- Carries the upper roller of a cone gripper, far out on a robot's arm, where every gram loads the joints.
- One a year.
- Datum: the roller's middle.
- Bearings: four with 12.7 mm hex bores. The inner pair's faces are at ±245.4 mm, the outer pair's at ±279.6 mm.
- A clamping collar, 12 mm wide, sits outside each outer bearing and stops the shaft from sliding.
- Nine soft wheels and their spacers, all with hex bores, fill the span between the inner bearings. Two cord pulleys between the bearing pairs drive the shaft.
- Load: about 50 N at mid-span when a soft cube is squeezed; little torque.
- Assembly: everything is threaded on from the ends.
- Room: when stowed, the arm must lie inside the robot's frame, whose sides are at ±330.2 mm.

Every part on the shaft has a hex bore, so hex stock drives them all without keys. Low weight asks for aluminium, and for a tube rather than a bar: 6061-T6 with a 9 mm bore.

The bore takes out about 102 g of 225 g, yet 79% of the bar's stiffness remains. With 50 N in the middle of 491 mm the stress is 6,140 / 169 = 36 MPa and the sag about 1.4 mm, which soft wheels take up.

The tube is sawn to 596 mm. Both ends are faced and their corners chamfered, so that bearings and wheels start easily. It is anodised black.

Both ends stand at 298 mm, 6.4 mm past their collars and 32.2 mm inside the frame's sides when the arm is stowed. An end that ran on to 341 mm would carry nothing there and weigh 9 g more. It would stand 10.8 mm outside the frame, and its 49 mm of bare tube past the collar could catch on people and other robots.

CAD program (FreeCAD, mm):

```python
"""Finger shaft."""

import math

import FreeCAD as App
import Part
from FreeCAD import Vector

HEX = 12.7
ROLLER_BORE = 9  # a tube keeps the arm's end light
LEAD_IN = 0.4  # the end chamfers start this far inside the flats


def section(*points):
    """Half of a round piece, from points (radius, z)."""
    corners = [Vector(r, 0, z) for r, z in points]
    return Part.Face(Part.makePolygon(corners + corners[:1]))


far = -298
near = 298  # both ends stop just past their collars, inside the robot's frame
bore = ROLLER_BORE

flat = HEX / 2 - LEAD_IN
radius = HEX / 2 / math.cos(math.radians(30))
corners = [
    Vector(radius * math.cos(math.radians(60 * i)), radius * math.sin(math.radians(60 * i)), far)
    for i in range(6)
]
shaft = Part.Face(Part.makePolygon(corners + corners[:1])).extrude(Vector(0, 0, near - far))

half = section((0, far), (flat, far), (flat + 2, far + 2), (flat + 2, near - 2), (flat, near), (0, near))
shaft = shaft.common(half.revolve(Vector(0, 0, 0), Vector(0, 0, 1), 360))
if bore:
    shaft = shaft.cut(Part.makeCylinder(bore / 2, near - far + 2, Vector(0, 0, far - 1)))

result = shaft.removeSplitter()
Part.show(result)
```
